A thin stainless bellows lets the moving contact of a vacuum interrupter travel 18 mm, and it needs a roof against hot metal from the contacts, which are 68 mm across and stand 45 mm above. The roof sits on the 30 mm stem, under a shoulder 34 mm across, and also closes the bellows' upper end: the bellows is 58 mm outside and 42 mm inside, 57 mm long with the contacts open and 75 mm closed, with air inside and vacuum outside. A fixed ring of 81 mm bore stands 22 mm high round the bellows' foot; the yearly need is 3,000, each good for 10,000 operations.

This piece is both a splash guard and part of the vacuum wall, since its flat top bridges the gap between stem and bellows. It is drawn in one piece from 1.5 mm stainless sheet and pierced, so the only joints to seal are the brazes to the stem and to the bellows. The 304L expands as the stainless bellows does, which spares that thin joint.

Air inside the bellows pushes the top up with 0.1 MPa x π/4 x (50² - 30²) = 126 N, taking the bellows at its mean diameter. The stem's shoulder lies above the sheet and takes this push off the braze.

The skirt is 70.5 mm across and hangs 24 mm down over the folds nearest the contacts. It keeps 4.7 mm from them, so they can move freely. With the contacts open it still ends 11 mm above the fixed ring. Tumbling rounds its rim, which stands in the electric field.

The model, in build123d:

```python
"""Bellows shield."""

from build123d import *

CAP_T = 1.5
CAP_BEND = 4.5
BELLOWS_SHIELD_R, BELLOWS_SHIELD_L = 34.5, 24
STEM_D = 30


def folded(thickness, radius, *points):
    """The section of a sheet bent along this middle line, with that inner radius."""
    with BuildSketch(mode=Mode.PRIVATE) as section:
        with BuildLine():
            FilletPolyline(*points, radius=radius + thickness / 2)
        trace(line_width=thickness)
    add(section.sketch)


with BuildPart() as shield:
    with BuildSketch(Plane.XZ):
        folded(CAP_T, CAP_BEND, (STEM_D / 2, CAP_T / 2), (BELLOWS_SHIELD_R, CAP_T / 2), (BELLOWS_SHIELD_R, -BELLOWS_SHIELD_L))
    revolve(axis=Axis.Z)

result = shield.part
```
